Two places in a robot arm need the outer ring of a 6008 bearing (68 mm outside) kept in its seat. One design must serve both.

- Both places have four M4 threads on a 75 mm circle.
- Place A, the forearm's roll bearing: the ring stands 0.2 mm proud of its housing and must be clamped. A lock nut 58 mm across turns inside the retainer. Housing and retainer pass together through an 84 mm bore.
- Place B, the wrist's bend bearing: the ring lies 0.5 mm below the face and must stay free to slide. The recess is 86 mm across.
- Axial load at A: about 220 N with the forearm pointing up, 550 N at peak.
- Surroundings: greasy, no spatter.
- Quantity: 400 a year.

A flat ring does both jobs, because the difference lies in the seats: at A the ring bears on the proud bearing, at B it rests on the face and leaves the 0.5 mm float.

The outside is 83.5 mm, which just passes the 84 mm bore. The 61 mm bore leaves 1.5 mm round the turning lock nut and still covers 3.5 mm of the bearing's outer ring. Four 4.5 mm holes on the 75 mm circle take the screws.

Mild steel plate, 3 mm thick, is ample: 550 N shared by four screws is under 140 N each, and the ring overhangs the bearing only a few millimetres inside the screw circle. Laser cutting gives outline, bore and holes in one operation, tumbling takes off the burr, and zinc keeps rust out of the bearing.

The part in CadQuery (millimetres):

```python
"""Bearing retainer."""

import cadquery as cq

CLEAR = {3: 3.4, 4: 4.5, 5: 5.5, 6: 6.6, 8: 9, 10: 11, 12: 14, 14: 15.5, 16: 17.5}

RETAINER_D, RETAINER_BORE, RETAINER_PCD, RETAINER_T = 83.5, 61, 75, 3

result = (
    cq.Workplane("XY")
    .circle(RETAINER_D / 2)
    .circle(RETAINER_BORE / 2)
    .extrude(RETAINER_T)
    .faces(">Z")
    .workplane(origin=(0, 0, RETAINER_T))
    .polarArray(RETAINER_PCD / 2, 45, 360, 4)
    .hole(CLEAR[4])
)
```
